Design the finger that reaches under a wafer and lifts it. We need 600 a year.

Measure from the rear M4 thread, on the downward-facing pad. A second thread lies 10 mm towards the tip, and a straight shoulder runs 5 mm to one side of both. The threads are 7 mm deep; M4 x 8 screws (ISO 4762) need 5 mm engaged. Heads may not stand out below.

The wafer rests 4 mm below the pad. Stop its edge, and carry it flat to at least 56 mm beyond that stop. Only 3.5 mm is free under the wafer, and the leading edge may be 1 mm thick. Overall length: 100 mm at most.

Load is 5 N down at the tip, with 0.06 mm of sag per newton. Expect knocks and solvents. No metal may touch process wafers. Our furnace fires only steel and bronze, for trial pieces; process pieces are fired outside.

Sag decides the blade. At 10 mm wide, 2.5 mm thick and 69.5 mm long, zirconia (200 GPa) sinks 0.043 mm per newton; 2 mm would sink 0.084. No metal may touch process wafers, so their fingers are 3Y-TZP, fired outside. Trial fingers are sintered stainless steel, which sags past the limit.

Both start as a pressed blank with the step in it, which saves grinding away more than the finger's own volume. The step stops the wafer, and its 0.5 mm root radius eases the stress where bending peaks. The flat ends 61.5 mm from the step, past the 56 mm needed, then bevels to 0.6 mm.

The 4 mm drop plus the blade makes a 6.5 mm block. Counterbores 4.5 mm deep sink the heads by 0.5 mm and put 6 mm of screw into the pad. At 7.5 mm across, they leave 1.25 mm of wall each side. Clipped corners (2 mm) and broken edges (0.2 mm) resist chipping.

The part in FreeCAD (millimetres):

```python
"""Finger.

The origin is on the centre line, at the rear end of the back: 5.5 mm behind the rear thread and 6.5 mm below the pad.
x runs to the tip and z up to the pad.
"""

import math

import FreeCAD as App
import Part
from FreeCAD import Vector

LENGTH = 90
WIDTH = 10
BLOCK_LENGTH = 20.5
BLOCK_THICKNESS = 6.5
BLADE_THICKNESS = 2.5
BEVEL_LENGTH = 8
TIP_THICKNESS = 0.6
CORNER_CLIP = 2  # all four corners, at 45 degrees
ROOT_RADIUS = 0.5  # takes the notch out of the step, where the bending stress peaks
EDGE_BREAK = 0.2
HOLE_DIAMETER = 4.5
COUNTERBORE_DIAMETER = 7.5  # the head has the same play as the shank, which keeps the most wall beside it
COUNTERBORE_DEPTH = 4.5  # leaves the holes their short wall of 2
REAR_HOLE = 5.5
HOLE_PITCH = 10
HOLES = [(REAR_HOLE, 0), (REAR_HOLE + HOLE_PITCH, 0)]

TOLERANCE = 1e-4


def near(a, b):
    return abs(a - b) < TOLERANCE


# Side view: block, blade and tip bevel on one flat back
outline = [
    Vector(x, -WIDTH / 2, z)
    for x, z in [
        (BLOCK_LENGTH, BLADE_THICKNESS + ROOT_RADIUS),
        (BLOCK_LENGTH, BLOCK_THICKNESS),
        (0, BLOCK_THICKNESS),
        (0, 0),
        (LENGTH, 0),
        (LENGTH, TIP_THICKNESS),
        (LENGTH - BEVEL_LENGTH, BLADE_THICKNESS),
        (BLOCK_LENGTH + ROOT_RADIUS, BLADE_THICKNESS),
    ]
]
inset = ROOT_RADIUS * (1 - math.sqrt(0.5))
root_middle = Vector(BLOCK_LENGTH + inset, -WIDTH / 2, BLADE_THICKNESS + inset)
root = Part.Arc(outline[-1], root_middle, outline[0]).toShape()
side = Part.Face(Part.Wire(Part.makePolygon(outline).Edges + [root]))
finger = side.extrude(Vector(0, WIDTH, 0))

# Clipped corners at both ends
uprights = [
    e
    for e in finger.Edges
    if near(abs(e.CenterOfMass.y), WIDTH / 2) and (near(e.CenterOfMass.x, 0) or near(e.CenterOfMass.x, LENGTH))
]
finger = finger.makeChamfer(CORNER_CLIP, uprights)

# Fixing holes, counterbored from the back
for x, y in HOLES:
    finger = finger.cut(Part.makeCylinder(HOLE_DIAMETER / 2, BLOCK_THICKNESS, Vector(x, y, 0)))
    finger = finger.cut(Part.makeCylinder(COUNTERBORE_DIAMETER / 2, COUNTERBORE_DEPTH, Vector(x, y, 0)))

# Broken edges: round back and block, at all hole rims, along the blade and up the step, and round the tip
broken_edges = []
for e in finger.Edges:
    centre = e.CenterOfMass
    on_back_or_block_top = near(centre.z, 0) or near(centre.z, BLOCK_THICKNESS)
    along_blade = near(centre.z, BLADE_THICKNESS) and near(abs(centre.y), WIDTH / 2)
    round_tip = (
        centre.x > LENGTH - BEVEL_LENGTH + TOLERANCE
        and abs(e.tangentAt(e.FirstParameter).z) < 0.9  # leaves out the uprights
    )
    inner_rim = (
        isinstance(e.Curve, Part.Circle)
        and near(centre.z, COUNTERBORE_DEPTH)
        and near(e.Curve.Radius, HOLE_DIAMETER / 2)
    )
    if on_back_or_block_top or along_blade or round_tip or inner_rim:
        broken_edges.append(e)
finger = finger.makeChamfer(EDGE_BREAK, broken_edges)

result = finger
Part.show(result)
```
